On the rotor of a brushless alternator, three diode modules must have their negative terminals joined. The joint spins with them at 1,800 rpm.

- The negative terminals take M5 screws. They lie in one plane, 105.5 mm from the axis and 120° apart.
- 23 mm to one side of each is a positive terminal, 103 mm from the axis. The conductor that joins the positive terminals lies in the same plane. It fills radii from 76 to 90 mm, with tabs 13 mm wide that reach out to 109.5 mm.
- 23 mm to the other side of each positive terminal is an AC terminal, 12 mm across, which takes a lead from the exciter. It lies in the same plane, 105.5 mm from the axis.
- The joint carries 75 A to the field winding at 86 V. The field's lead is screwed to one of the three terminals.
- Warm cooling air passes over it.
- The rotor is later threaded through a bore of 500 mm.
- We build 100 rotors a year, with one such joint each.

Centrifugal load suggests a closed hoop. It carries its own pull in tension, where loose links would hang on their screws. At a mean radius of 124 mm the stress is 8,960 × (188.5 × 0.124)² = 4.9 MPa, little for copper.

The hoop runs outside the terminals, from 117 to 131 mm radius, because the positive conductor fills the inside. Three tabs 13 mm wide reach inward to the screws and have 5.5 mm holes. The hoop stays 7.5 mm clear of the positive tabs and 5.5 mm clear of the AC terminals.

It is laser cut from 1.52 mm copper ETP sheet, flat and in one piece, so there is no joint in the current's path except at the screws. The hoop's section is 14 × 1.52 = 21.3 mm². Even if one side of the hoop took the whole 75 A, it would carry 3.5 A/mm². Tin keeps the contact faces from oxidising in warm air.

The part in FreeCAD (millimetres):

```python
"""Rectifier minus ring.

The x axis is the rotor's axis, and x counts from the face of the engine's flywheel housing.
The ring lies on the terminals' plane, at x = 1152, and its thickness goes toward +x.
"""

import math
import FreeCAD as App
import Part
from FreeCAD import Vector

CLEAR = {4: 4.5, 5: 5.5, 6: 6.6, 8: 9, 10: 11, 12: 13.5, 16: 17.5, 20: 22}
X = Vector(1, 0, 0)
DAMPER_SHEET = 1.52
RECTIFIER_X = 1110
CARRIER_T = 12
DIODE_R = 103
DIODE_H = 30
DIODE_PITCH = 23
DIODE_AC, DIODE_PLUS, DIODE_MINUS = [(DIODE_H, DIODE_PITCH * k, 0) for k in (-1, 0, 1)]
MINUS_RING = (117, 131)
TAB_WIDTH = 13


def around(shape):
    """The shape at each of the three diodes."""
    return [shape.rotated(Vector(0, 0, 0), X, 120 * k) for k in range(3)]


radii = MINUS_RING
terminal = DIODE_MINUS

x = RECTIFIER_X + CARRIER_T + terminal[0]
y, z = terminal[1], DIODE_R + terminal[2]
reach = math.hypot(y, z)
centre = Vector(x, 0, 0)
hole = Vector(x, 0, reach)

ring = Part.makeCylinder(radii[1], DAMPER_SHEET, centre, X).cut(
    Part.makeCylinder(radii[0], DAMPER_SHEET, centre, X))

# Round-ended tabs, from the terminals to the middle of the ring
tab = Part.makeBox(DAMPER_SHEET, TAB_WIDTH, sum(radii) / 2 - reach, Vector(x, -TAB_WIDTH / 2, reach))
tab_end = Part.makeCylinder(TAB_WIDTH / 2, DAMPER_SHEET, hole, X)
link = ring.multiFuse(around(tab) + around(tab_end)).removeSplitter()

drill = Part.makeCylinder(CLEAR[5] / 2, 20, hole - X * 10, X)
link = link.cut(around(drill))

# Turn the first tab from +Z to its terminal
result = link.rotated(Vector(0, 0, 0), X, -math.degrees(math.atan2(y, z)))
Part.show(result)
```
